The leg joins a steering reducer to a wheel's axle; 400 a year. Datum: wheel centre, x along the axle, z up the steering axis.

- Reducer: output face at z 87, eight M3 threads on 34 from 22.5°, two 3 mm dowels at ±90°. Its shaft protrudes 1 mm, 18 across.
- Cable tube: 12.47 across, down to z 74, to be locked by a radial M4 at z 80.
- Wheel: 140 across, to x 31.5.
- Brake, 65 across: ends at x 62, M4 threads at y ±22, z 12; lead at y 4.6, z 26.
- Axle: 16.76 across, x 62 to 77, notched at x 69.5 for an M6 screw at y −10.
- Cables, 5.5 and 2.4: tube to axle end, under a guard with M3 screws at y ±13, z 32.
- Stops: M5 heads, radius 33.5, ±30°, seated at z 85.5.
- Stay within 90 mm of the steering axis.

Tyre load: 500 N up, 400 N sideways.

The leg must reach over the tyre and come down beside the brake, holding axle and reducer square to each other. I mill it from one block of 6061, so no joint lies in that path.

The arm is 12 mm thick with its underside at z 73.5, which leaves 3.5 over the tyre. The upright is 15 thick and 66 wide. The arm is weakest beside the stop screws. There 400 N × 150 mm + 500 N × 29 mm = 74 N m acts on 38 mm of sound width: about 80 MPa, a third of yield.

The axle sits in a 16.8 bore, slit to one side. An M6 screw from below pinches it and passes through the notch, so the axle is held even if the grip slackens.

The cables lie in a channel 7.9 wide, open upward for laying them in. Its 2.5 mm floor keeps them off the tyre. A 1.5 mm recess clears the turning shaft.

CAD program (CadQuery, mm):

```python
"""Leg."""

import math
import cadquery as cq

PITCH = {2: 0.4, 2.5: 0.45, 3: 0.5, 4: 0.7, 5: 0.8, 6: 1, 8: 1.25}
CLEAR = {2: 2.2, 2.5: 2.9, 3: 3.4, 4: 4.5, 5: 5.5, 6: 6.6, 8: 9}
DOWEL_FIT = 0.02
WHEEL_D = 140
AXLE_Z = WHEEL_D / 2
SEAT_Z = 176  # reducer's seat, above the ground


def both(places):
    """The places and their mirror images across the middle."""
    return [(s * x, y) for x, y in places for s in (-1, 1)]


def circle(diameter, count, start=0):
    return [(diameter / 2 * math.cos(a), diameter / 2 * math.sin(a)) for a in (math.radians(start + k * 360 / count) for k in range(count))]


LEAD_IN = 0.4
SW_OUTZ = 19
SW_OPCD = 34
SW_CLOCK = 22.5
STOP_R, LEG_STOP_ANGLE, STOP_THREAD = 33.5, 30, 7.5  # the leg's screw heads meet a fixed one at 135 degrees of steering either way
LEG_STOPS = [circle(2 * STOP_R, 1, s * LEG_STOP_ANGLE)[0] for s in (-1, 1)]
TUBE_D = 12.5
LEG_W, LEG_IN, LEG_OUT, LEG_NOSE, LEG_FOOT = 66, 62, 77, 25, -18
ARM_UNDER, ARM_TOP, KNEE_IN, KNEE_OUT, KNEE_R = 73.5, 85.5, 42, 48, 10
OUTPUT_Z = SEAT_Z - SW_OUTZ - AXLE_Z
SHAFT_RECESS = 20
LEG_SINK = 10
NOSE_L = 30
TUBE_SCREW_Z = 80
LEG_SCREWS, LEG_DOWELS, LEG_DOWEL = circle(SW_OPCD, 8, SW_CLOCK), circle(SW_OPCD, 2, 90), (3, 8)
WAY_W, WAY_Z, WAY_KNEE, WAY_R, WAY_OUT = 7.938, 80, 39, 15, 84  # the cable way's middle line, level and then down the knee
SLIT_W, CLAMP_Y, CLAMP_FROM, CLAMP_THREAD, CLAMP_SINK = 3.175, -10, 6.5, 14, 6.5
CLAMP_X = (LEG_IN + LEG_OUT) / 2
BRAKE_SCREWS = both([(22, 12)])
BRAKE_SINK = 4.5
BRAKE_LEAD = (4.6, 26)
GUARD_SCREWS = both([(13, 32)])
GUARD_THREAD = 7
AXLE_END = 16.8


def face_at(z, way=1):
    """A face at height z that looks up, or down with way -1."""
    return cq.Plane.XY(origin=(0, 0, z)), way


def face_x(x, way=1):
    """An upright face at x, with places given as y and z."""
    return cq.Plane.YZ(origin=(x, 0, 0)), way


def drill(body, face, places, d, depth):
    plane, way = face
    return body.cut(cq.Workplane(plane).pushPoints(places).circle(d / 2).extrude(-way * depth))


def core_depth(m, depth):
    """How deep the tap drill goes for a blind thread."""
    return depth + 2 * PITCH[m]


def tap(body, face, places, m, depth):
    body = drill(body, face, places, m, depth)
    return drill(body, face, places, m - PITCH[m], core_depth(m, depth))


def ream(body, face, places, d, depth):
    """A blind dowel hole, with the end of its pilot."""
    body = drill(body, face, places, d, depth)
    return drill(body, face, places, round(d - 0.2, 1), depth + 0.6)


def lead_in(body, face, d):
    plane, way = face
    cone = cq.Solid.makeCone(d / 2 + LEAD_IN, d / 2, LEAD_IN, pnt=plane.origin, dir=plane.zDir * -way)
    return body.cut(cq.Workplane(obj=cone))


def nearest(edges, places):
    return edges.newObject([min(edges.vals(), key=lambda e: math.dist(e.Center().toTuple(), p)) for p in places])


def leg_side():
    inner, outer = (LEG_IN - ARM_UNDER + KNEE_IN, ARM_UNDER), (LEG_OUT - OUTPUT_Z + KNEE_OUT, OUTPUT_Z)
    side = (
        cq.Workplane("XZ", origin=(0, LEG_W / 2, 0))
        .polyline([(-LEG_NOSE, ARM_UNDER), inner, (LEG_IN, KNEE_IN), (LEG_IN, LEG_FOOT), (LEG_OUT, LEG_FOOT), (LEG_OUT, KNEE_OUT), outer, (-LEG_NOSE, OUTPUT_Z)])
        .close()
        .extrude(LEG_W)
    )
    knees = [(x, 0, z) for x, z in (inner, (LEG_IN, KNEE_IN), (LEG_OUT, KNEE_OUT))]
    return nearest(side.edges("|Y"), knees).fillet(KNEE_R)


def leg_plan():
    """The arm from above: a round nose that widens to the full leg."""
    plan = (
        cq.Workplane("XY", origin=(0, 0, LEG_FOOT))
        .moveTo(0, LEG_NOSE)
        .threePointArc((-LEG_NOSE, 0), (0, -LEG_NOSE))
        .lineTo(NOSE_L - 4, -LEG_NOSE)
        .lineTo(NOSE_L + 4, -LEG_W / 2)
        .lineTo(LEG_OUT, -LEG_W / 2)
        .lineTo(LEG_OUT, LEG_W / 2)
        .lineTo(NOSE_L + 4, LEG_W / 2)
        .lineTo(NOSE_L - 4, LEG_NOSE)
        .close()
        .extrude(ARM_TOP - LEG_FOOT)
    )
    middle = (LEG_FOOT + ARM_TOP) / 2
    return nearest(plan.edges("|Z"), [(NOSE_L - 4, -LEG_NOSE, middle), (NOSE_L - 4, LEG_NOSE, middle)]).fillet(7)


def way_line():
    bend = WAY_R * math.tan(math.radians(22.5))  # from the knee's corner to the ends of its arc
    slope = bend * math.sqrt(0.5)
    return (
        cq.Workplane("XZ")
        .moveTo(0, WAY_Z)
        .lineTo(WAY_KNEE - bend, WAY_Z)
        .tangentArcPoint((bend + slope, -slope))
        .lineTo(WAY_OUT, WAY_Z + WAY_KNEE - WAY_OUT)
        .wire()
    )


BOSS_D, SHAFT_ROOM, CLAMP_AT, LEG_PIN_DEPTH = 2 * LEG_NOSE - 1, 1.5, [(CLAMP_X, CLAMP_Y)], LEG_DOWEL[1] / 2

leg = leg_side().intersect(leg_plan())
leg = leg.union(cq.Workplane("XY", origin=(0, 0, ARM_TOP)).circle(BOSS_D / 2).extrude(OUTPUT_Z - ARM_TOP))
top, under, foot, back = face_at(OUTPUT_Z), face_at(ARM_UNDER, -1), face_at(LEG_FOOT, -1), face_x(LEG_OUT)
leg = drill(leg, top, [(0, 0)], SHAFT_RECESS, SHAFT_ROOM)
leg = drill(leg, top, [(0, 0)], TUBE_D, OUTPUT_Z - ARM_UNDER)
leg = lead_in(leg, face_at(OUTPUT_Z - SHAFT_ROOM), TUBE_D)
leg = drill(leg, face_x(-LEG_NOSE, -1), [(0, TUBE_SCREW_Z)], 4, LEG_NOSE)
leg = ream(leg, top, LEG_DOWELS, LEG_DOWEL[0] - DOWEL_FIT, LEG_PIN_DEPTH)
leg = drill(leg, top, LEG_SCREWS, CLEAR[3], OUTPUT_Z - ARM_UNDER)
leg = drill(leg, under, LEG_SCREWS, 6, OUTPUT_Z - LEG_SINK - ARM_UNDER)
leg = tap(leg, face_at(ARM_TOP), LEG_STOPS, 5, STOP_THREAD)
# the cable way is open upward, and its floor keeps the cables off the tyre
leg = leg.cut(cq.Workplane("YZ").center(0, WAY_Z + WAY_W / 2).slot2D(2 * WAY_W, WAY_W, 90).sweep(way_line()))
leg = drill(leg, back, [(0, 0)], AXLE_END, LEG_OUT - LEG_IN)  # the axle's seat, slit to one side and pinched by a screw
leg = lead_in(leg, face_x(LEG_IN, -1), AXLE_END)
leg = leg.cut(cq.Workplane("XY", origin=(CLAMP_X, -LEG_W / 4, 0)).box(LEG_OUT - LEG_IN, LEG_W / 2, SLIT_W))
leg = drill(leg, foot, CLAMP_AT, 11, CLAMP_SINK)
leg = drill(leg, foot, CLAMP_AT, CLEAR[6], CLAMP_FROM - LEG_FOOT)
leg = tap(leg, face_at(CLAMP_FROM, -1), CLAMP_AT, 6, CLAMP_THREAD)
leg = drill(leg, back, BRAKE_SCREWS, CLEAR[4], LEG_OUT - LEG_IN)
leg = drill(leg, back, BRAKE_SCREWS, 8, BRAKE_SINK)
leg = drill(leg, back, [BRAKE_LEAD], 4, LEG_OUT - LEG_IN)
leg = tap(leg, back, GUARD_SCREWS, 3, GUARD_THREAD)

result = leg
```
